In a flooded thruster motor, this piece joins the magnet ring, the shaft and the propeller. Measure aft from the outer face of the tail bush, a plastic flange of 11 mm diameter on which the piece bears in forward thrust. The magnet ring, 33 mm bore and 36 mm outside, ends at 5 mm and must run true, as it clears the stator by 0.5 mm. The propeller's cup, 36.4 mm bore, has its floor at 8 mm, with two M3 screws 10 mm either side of the axis and two 5 mm drain holes 12.5 mm out, square to them. The 5 mm shaft is pressed in from aft, and its 5.9 mm head, 1.2 mm thick, pulls in reverse. Thrust is 50 N each way and peak torque 0.6 N m, at 3600 rpm in sea water with sand. Yearly need: 240.

Concentricity decides the process: the ring's seat and the shaft's bore are turned in one chucking, from 6061-T6 bar, then anodised.

The ring is bonded on a 32.96 mm seat, 3 mm long, against a 36 mm shoulder. Its 0.4 mm chamfer leaves 2.6 mm to bond. At 0.6 N m the bond sees 600 / 16.5 / (π x 33 x 2.6) = 0.13 MPa, so that short seat is enough.

A 10 mm boss stands forward and is the only face that meets the bush, with 0.1 mm of play. At 50 N it presses with about 0.9 MPa, and at 3600 rpm it slides at about 1.5 m/s. The pressure is mild, but 1.4 MPa m/s is a heavy duty for a plastic bush, which must have water to cool it. Sand adds wear, so the bush's life at full thrust is still to be tested. A 6.2 mm counterbore, 1.4 mm deep, sinks the shaft's head below the propeller's floor.

The disc is 6 mm thick at the M3 threads, so they hold the propeller without nuts; each screw passes 30 N of the torque. Two 5 mm holes continue the propeller's drains, so that sand can leave the magnet bell.

The model, in CadQuery:

```python
"""Rotor hub. Z points forward, and the tail bush's outer face is at z = -28."""

import cadquery as cq

SIDES = (1, -1)  # either side of the axis
TUBE_END = -27
BUSH_T = 1
ROTOR_D = 36
ROTOR_BORE = 33
HUB_BOSS, HUB_FRONT, HUB_STEP, HUB_BACK = TUBE_END - BUSH_T - 0.1, -30, -33, -36
HUB_SCREW_X = 10
HUB_DRAINS, HUB_DRAIN_D = [(0, s * 12.5) for s in SIDES], 5  # water and sand leave the rotor's bell through hub and propeller
SHAFT_D = 5
SHAFT_HEAD = HUB_BACK + 1.4
HEAD_D = 5.9

seat = ROTOR_BORE - 0.04
hub = (
    cq.Workplane("XZ")
    .polyline([
        (SHAFT_D / 2, HUB_BOSS - 0.3),
        (SHAFT_D / 2 + 0.3, HUB_BOSS),
        (10 / 2, HUB_BOSS),
        (10 / 2, HUB_FRONT),
        (seat / 2 - 0.4, HUB_FRONT),
        (seat / 2, HUB_FRONT - 0.4),
        (seat / 2, HUB_STEP),
        (ROTOR_D / 2, HUB_STEP),
        (ROTOR_D / 2, HUB_BACK + 0.4),
        (ROTOR_D / 2 - 0.4, HUB_BACK),
        ((HEAD_D + 0.3) / 2, HUB_BACK),
        ((HEAD_D + 0.3) / 2, SHAFT_HEAD),
        (SHAFT_D / 2 + 0.2, SHAFT_HEAD),
        (SHAFT_D / 2, SHAFT_HEAD + 0.2),
    ])
    .close()
    .revolve(360, (0, 0, 0), (0, 1, 0))
    .copyWorkplane(cq.Workplane("XY", origin=(0, 0, HUB_BOSS)))
    .pushPoints([(s * HUB_SCREW_X, 0) for s in SIDES])
    .hole(3)
    .pushPoints(HUB_DRAINS)
    .hole(HUB_DRAIN_D)
)

result = hub
```
